Five sauce hoses, 5 mm bore and 8 mm outside, end in the head above each pan. One part should join them to the head's floor and let the liquid fall clear of the lid. We need 1200 a year.

Datum: the centre of the hole pattern, on top of the 3 mm steel floor; x toward the pan, z up. The floor has 7 mm holes at (-6, -27), (6, -27), (0, 0), (6, 27) and (-6, 27), and M3 threads at (0, ±14). A wall stands at x = 15.

Below, the removable lid's skin lies between z = -9 and -11.5. Its slots are centred at x = -3: two are 27 × 8 at y = ±27, and one is 18 × 7 at y = 0.

Pumps deliver 8 mL/s at up to 1 bar. Steam, hot oil and cleaning agents reach the part.

Five separate fittings would mean five nuts and five leaks, so all the spigots stand on one plate. I mould it in PPSU, which takes steam, oil and cleaning agents and suits food.

The plate is 26 × 68 mm and 2.4 mm thick, which leaves 2 mm to the wall. Each spigot rises 15 mm above the floor and tapers from 6.2 to 5.6 mm, so a 5 mm hose pushes on. The taper has no barb and oil makes it slippery, so an ear clip holds each hose against the 1 bar. Neighbours are 12 mm apart, and 8 mm hoses fit side by side.

Below, the spigots pass through the floor and end at z = -14.5, 3 mm below the lid's underside. From spigots that end level with it the stream falls clear too, but the last drop hangs level with the skin, only 0.7 mm from the edge of the middle slot, and can creep across to the lid.

The bore is 3.0 mm at its narrowest and opens to 3.4 mm at both ends, so two core pins meet and draw out. At 8 mL/s the liquid runs at 1.1 m/s. Shoulder screws in 4.2 mm holes hold the plate without crushing it, and let it grow sideways as it warms. Their shoulders are 2.5 mm long, and a plate of just that thickness is pinched if it is moulded slightly thick. So it is 2.4 ± 0.05 mm thick under the screws' heads, which leaves it 0.05 to 0.15 mm of play.

The model, in build123d:

```python
"""Nozzle block."""

import math
from build123d import *

PLATE = 3
HEAD_UNDER = -10
HEAD_FLOOR = HEAD_UNDER + PLATE
RING_TOP = -16
RING_WALL = 2.5
SHOULDER_HOLE = 4.2  # clears a screw's 4 mm shoulder
NOZZLES = [(-6, -27), (6, -27), (0, 0), (6, 27), (-6, 27)]
NOZZLE_SCREWS = [(0, -14), (0, 14)]
NOZZLE_TOP = 8
NOZZLE_DRIP = 3  # the spigots end so far below the lid that their last drop can't creep across to it
BLOCK_T = 2.4  # +/- 0.05 under the screws' heads, whose shoulders are 2.5 long
PLANES = {"X": Plane.YZ, "Y": Plane.XZ, "Z": Plane.XY}
CUT = Mode.SUBTRACT


def rect(a0, b0, a1, b1, r=0):
    return [(a0, b0, r), (a1, b0, r), (a1, b1, r), (a0, b1, r)]


def centred(w, h, r=0, at=(0, 0)):
    return rect(at[0] - w / 2, at[1] - h / 2, at[0] + w / 2, at[1] + h / 2, r)


def outline(points):
    """A face through corners (a, b) or (a, b, radius)."""
    ends, edges = [], []
    for before, p, after in zip(points[-1:] + points[:-1], points, points[1:] + points[:1]):
        at, r = Vector(*p[:2]), p[2] if len(p) > 2 else 0
        back, on = (Vector(*before[:2]) - at).normalized(), (Vector(*after[:2]) - at).normalized()
        half = math.acos(max(-1, min(1, back.dot(on)))) / 2
        reach = r / math.tan(half) if r else 0
        ends.append((at + back * reach, at + (back + on).normalized() * (r / math.sin(half) - r) if r else None, at + on * reach))
    for (start, crown, end), following in zip(ends, ends[1:] + ends[:1]):
        if crown is not None:
            edges.append(Edge.make_three_point_arc(start, crown, end))
        if (following[0] - end).length > 1e-6:
            edges.append(Edge.make_line(end, following[0]))
    return Face(Wire(edges))


def slab(axis, shape, start, end, mode=Mode.ADD, draft=0):
    """Extrudes an outline from start to end along X (drawn in y, z), Y (x, z), Z (x, y) or a plane's normal."""
    plane = PLANES[axis] if isinstance(axis, str) else axis
    way = Vector(0, 1, 0) if isinstance(axis, str) and axis == "Y" else plane.z_dir
    way_out = way * math.copysign(1, end - start)
    face = Pos(way * start) * (plane * (outline(shape) if isinstance(shape, list) else shape))
    face = face if face.normal_at().dot(way_out) > 0 else -face
    extrude(face, amount=abs(end - start), taper=draft, mode=mode)


def rounds(axis, spots, d, start, end, mode=Mode.ADD):
    """Cylinders at spots, from start to end along the axis."""
    plane = PLANES[axis] if isinstance(axis, str) else axis
    way = Vector(0, 1, 0) if isinstance(axis, str) and axis == "Y" else plane.z_dir
    discs = [Pos(way * start) * (plane * (Pos(p[0], p[1]) * Face(Wire.make_circle(d / 2)))) for p in spots]
    extrude(discs, amount=end - start, dir=way, mode=mode)


def holes(axis, spots, d, start, end):
    rounds(axis, spots, d, start, end, CUT)


def turned(profile, mode=Mode.ADD, at=Location()):
    """Revolves corners (r, z) about z."""
    revolve(at * (Plane.XZ * outline(profile)), Axis.Z.located(at), mode=mode)


with BuildPart() as block:
    slab("Z", centred(26, 68, 5), 0, BLOCK_T)
    top, tip = NOZZLE_TOP - HEAD_FLOOR, RING_TOP - RING_WALL - NOZZLE_DRIP - HEAD_FLOOR
    for spot in NOZZLES:
        turned([(0, tip), (2.8, tip), (3.1, 0), (3.1, BLOCK_T), (2.8, top), (0, top)], at=Pos(*spot))  # spigot for a hose of 5 bore
        turned([(0, tip), (1.7, tip), (1.5, 0), (1.7, top), (0, top)], CUT, Pos(*spot))
    holes("Z", NOZZLE_SCREWS, SHOULDER_HOLE, 0, BLOCK_T)

result = block.part
```
